Cold gas returns from a chiller's evaporator to its compressor through this pipe. The compressor rocks on rubber mounts by about 1 mm; the evaporator is fixed.

Datum: evaporator outlet mouth; x the way it faces, y forward, z up; mm.
- Evaporator socket: for 12.7 tube, 8 deep.
- Compressor socket: mouth at (232, 107, −88), also facing +x, same size.
- A sensing bulb, 10 × 40, lies on top of the pipe, centred at x 35, on a level straight.
- Foam 5 thick goes round the pipe.
- Compressor body: up to x 222, from y 40 forward.
- Floor pan at z −275; side louvres reach in to x 309.
- An 8 mm pipe runs fore and aft at x 280, z −252, and rises at y 0 to z −186.
- R134a at up to 10.3 bar; brazed joints.
- 1,500 needed yearly.

A short pipe between a fixed socket and a rocking one would bend hard at its joints. This one therefore takes a long way round. It runs level past the compressor for 283 mm, drops 223 mm, goes forward 73 mm, climbs 135 mm and turns in to the compressor. The U of two long legs bends a little everywhere instead of a lot at the braze. Its stress is to be tested on a running unit.

The level run gives the bulb the straight, horizontal seat it needs. At the bottom the pipe stays 40 mm above the floor pan and 14 mm clear of the 8 mm pipe, foam included; where that pipe rises, the drop passes it at 13 mm.

The tube is 12.7 × 0.8 mm copper, at 8 MPa under 10.3 bar. Four bends at 25.4 mm, two diameters, come from the CNC bender, out of about 730 mm of tube. The cost of the U is a low point where oil can gather until the gas lifts it.

The model, in CadQuery:

```python
"""Suction line. The brief's datum, the evaporator's outlet mouth, lies at (-110, 128, 348) here; the axes point the same ways."""

import cadquery as cq

SUCTION = (12.7, 0.8)
SOCKET = 8
STUB_X = 122
SUCTION_AT = (235, 260)
GAS_Y = 128
HIGH_Z = 348
EVAPORATOR_MOUTH = -110
SUCTION_RUN = [
    (EVAPORATOR_MOUTH - SOCKET, GAS_Y, HIGH_Z),
    (165, GAS_Y, HIGH_Z),
    (165, 162, 125),
    (165, SUCTION_AT[0], 125),
    (165, *SUCTION_AT),
    (STUB_X - SOCKET, *SUCTION_AT),
]
points = SUCTION_RUN
size = SUCTION
radius = 2 * SUCTION[0]

d, wall = size
path = cq.Wire.makePolygon([cq.Vector(*p) for p in points]).fillet(radius)

result = (
    cq.Workplane("YZ", origin=points[0])
    .circle(d / 2)
    .circle(d / 2 - wall)
    .sweep(cq.Workplane(obj=path))
)
```
